Our delivery robot has a face like a pair of goggles. Please design the left half of the raised surround that frames the lens and joins it to the nose. The other half meets it at the centre plane.

Measure x back from the lens's front face, y from the centre plane and z from the ground, in mm.

- The lens is 3 thick. Its left half has corners (y, z, radius) at 182, 424, R10; 186, 297, R55; 40, 311, R28; and 0, 376, R14. Its top edge runs level to the centre plane.
- A lamp tube 99 in diameter runs back from the lens, centred at y 93, z 368.
- At z 368 the nose's front lies about 11 behind the lens's face. Beyond y 116 it falls away at 20°, to about 38 at y 190. Both faces lean: per 10 of height the front comes forward by 0.5 and the part beyond the crease by 1.3. So the front lies about 7 behind the lens's face at z 432 and 15 at z 297.

Nose, lens and both halves needn't come apart again. The surround sits outdoors and will be touched and knocked. Yearly need: 40.

The gap behind the lens grows from about 5 mm at the top middle to 35 mm at the outer end, so the back must follow a faceted nose. I print the half from white PA12 powder, which makes that surface and the hollow inside without a tool.

The lens drops into a 3.1 mm deep recess with 0.3 mm of play all round, so its face ends about flush. Behind it the opening is 4 mm smaller than the lens, which leaves a shoulder to glue on. The lamp tube still has about 2.5 mm at the top.

The frame stands 8 mm wide round the lens, with its front edge blunted by two bevels for hands. A shallow groove 3.5 mm behind the front marks off the bezel. From there the sides flare towards the nose, more where the nose lies deeper, which broadens the footprint.

The back is the nose's own surface with 0.2 mm for glue. The cut at the centre plane stands back 0.05 mm for the joint.

The model, in CadQuery:

```python
"""Left goggle rim. Here x points forward, and the lens's front face is at x = 362; y and z are the brief's."""

import math
import cadquery as cq

FRONT = 230
SHEET = 2
BOND = 0.2  # glue line
NOSE_BACK = FRONT + SHEET
NOSE_FRONT = ((289, 130), (316, 203), (337, 221), (347, 290), (355, 440), (351, 462), (351, 514), (276, 571))
NOSE_CHEEK = ((241, 130), (262, 203), (281, 222), (299, 294), (318, 445), (303, 465), (303, 514), (225, 571))  # at CHEEK_Y
CHEEK_Y, CHEEK_ANGLE = 233, 20
NOSE_BLEND, NOSE_CREASE = 20, 18
GOGGLE_X = 362
GOGGLE_RIM, GOGGLE_HALF, GOGGLE_BOTTOM, GOGGLE_H = 8, 207, 290, 146
LENS_T = 3
LENS_CORNERS = ((182, 424, 10), (186, 297, 55), (40, 311, 28), (0, 376, 14))  # y, z, radius
SIDES = (-1, 1)


def cos(degrees):
    return math.cos(math.radians(degrees))


def tan(degrees):
    return math.tan(math.radians(degrees))


def between(rows, z):
    """The x of a nose profile at the height z."""
    (x0, z0), (x1, z1) = next(pair for pair in zip(rows, rows[1:]) if z <= pair[1][1])
    return x0 + (x1 - x0) * (z - z0) / (z1 - z0)


def outline(plane, corners):
    """A flat outline through corners (u, v) or (u, v, radius)."""
    stops = []
    for i, (u, v, *radius) in enumerate(corners):
        corner = cq.Vector(u, v)
        if not radius:
            stops.append([corner])
            continue
        r = radius[0]
        to_last = (cq.Vector(*corners[i - 1][:2]) - corner).normalized()
        to_next = (cq.Vector(*corners[(i + 1) % len(corners)][:2]) - corner).normalized()
        half = to_last.getAngle(to_next) / 2
        reach = r / math.tan(half)
        middle = (to_last + to_next).normalized() * (r / math.sin(half) - r)
        stops.append([corner + to_last * reach, corner + middle, corner + to_next * reach])

    flat = plane.moveTo(stops[0][0].x, stops[0][0].y)
    for i, (start, *arc) in enumerate(stops):
        if i:
            flat = flat.lineTo(start.x, start.y)
        if arc:
            flat = flat.threePointArc(*arc)
    return flat.close()


def nose_slab(rows):
    """Everything behind one of the nose's profiles, with its creases blended."""
    blended = [(x, z, NOSE_BLEND) for x, z in rows[1:-1]]
    corners = [(-700, rows[0][1]), rows[0], *blended, rows[-1], (-700, rows[-1][1])]
    return outline(cq.Workplane("XZ"), corners).extrude(700, both=True)


def nose_body():
    """The front and cheeks of the nose as a solid; it runs on past the trimmed edges."""
    cheek = nose_slab([((x - NOSE_BACK) * cos(CHEEK_ANGLE), z) for x, z in NOSE_CHEEK])
    body = nose_slab(NOSE_FRONT)
    for side in SIDES:
        body = body.intersect(
            cheek.rotate((0, 0, 0), (0, 0, 1), side * CHEEK_ANGLE).translate((NOSE_BACK, side * CHEEK_Y, 0))
        )
    body = body.intersect(
        cq.Workplane("XY", origin=(NOSE_BACK - 12, 0, 138)).box(200, 2 * CHEEK_Y, 416, centered=(False, True, False))
    )
    return (
        body.edges()
        .filter(lambda e: e.BoundingBox().zlen > 0.01 and abs(e.Center().y) < 200)
        .fillet(NOSE_CREASE)
    )


def bonding_face():
    """The nose with its glue line, to cut the backs of what is bonded on it."""
    return nose_body().translate((BOND, 0, 0))


def lens_outline(x):
    """The lens's outline at x, from the lower corner beside the nose."""
    mirrored = [(-y, z, r) for y, z, r in LENS_CORNERS[-2::-1]]
    corners = [*LENS_CORNERS[2:], *mirrored, *LENS_CORNERS[:2]]
    return outline(cq.Workplane("YZ", origin=(x, 0, 0)), corners)


def goggle_body():
    """The raised surround: a front edge with two bevels, the seam behind its bezel, then a flare that grows where the cheeks fall away."""
    edge, count = lens_outline(GOGGLE_X).val(), 150  # runs clockwise
    rings = [[] for _ in range(10)]
    for k in range(count):
        p, way = edge.positionAt(k / count), edge.tangentAt(k / count)
        out = cq.Vector(0, -way.z, way.y)
        rim = p + out * GOGGLE_RIM
        skin = min(between(NOSE_FRONT, rim.z), between(NOSE_CHEEK, rim.z) + (CHEEK_Y - abs(rim.y)) * tan(CHEEK_ANGLE))
        height = GOGGLE_X - 4 - skin - 1
        flare = height * (0.2 + 0.25 * abs(out.y))
        steps = [(GOGGLE_X, -2.5), (GOGGLE_X - 0.9, -0.8), (GOGGLE_X - 3, 0), (GOGGLE_X - 3.5, -0.6), (GOGGLE_X - 4, 0)]
        steps += [(GOGGLE_X - 4 - down * height, wide * flare) for down, wide in ((0.5, 0.12), (0.8, 0.35), (0.96, 0.68), (1.04, 1))]
        for ring, (x, wider) in zip(rings, [*steps, (280, flare)]):
            point = rim + out * wider
            ring.append(cq.Vector(x, point.y, point.z))
    even = [k / count for k in range(count + 1)]
    wires = [cq.Wire.assembleEdges([cq.Edge.makeSpline(ring, periodic=True, parameters=even)]) for ring in rings]
    return cq.Workplane(obj=cq.Solid.makeLoft(wires, True))


seat = GOGGLE_X - LENS_T - 0.1
half = cq.Workplane("XY", origin=(GOGGLE_X, 0.05, GOGGLE_BOTTOM)).box(
    200, GOGGLE_HALF, GOGGLE_H, centered=(True, False, False)
)  # in two halves that fit the printer

result = (
    goggle_body()
    .intersect(half)
    .cut(bonding_face())
    .cut(lens_outline(seat).offset2D(-4).extrude(-70))  # hollow behind
    .cut(lens_outline(seat).offset2D(0.3).extrude(5))
)
```
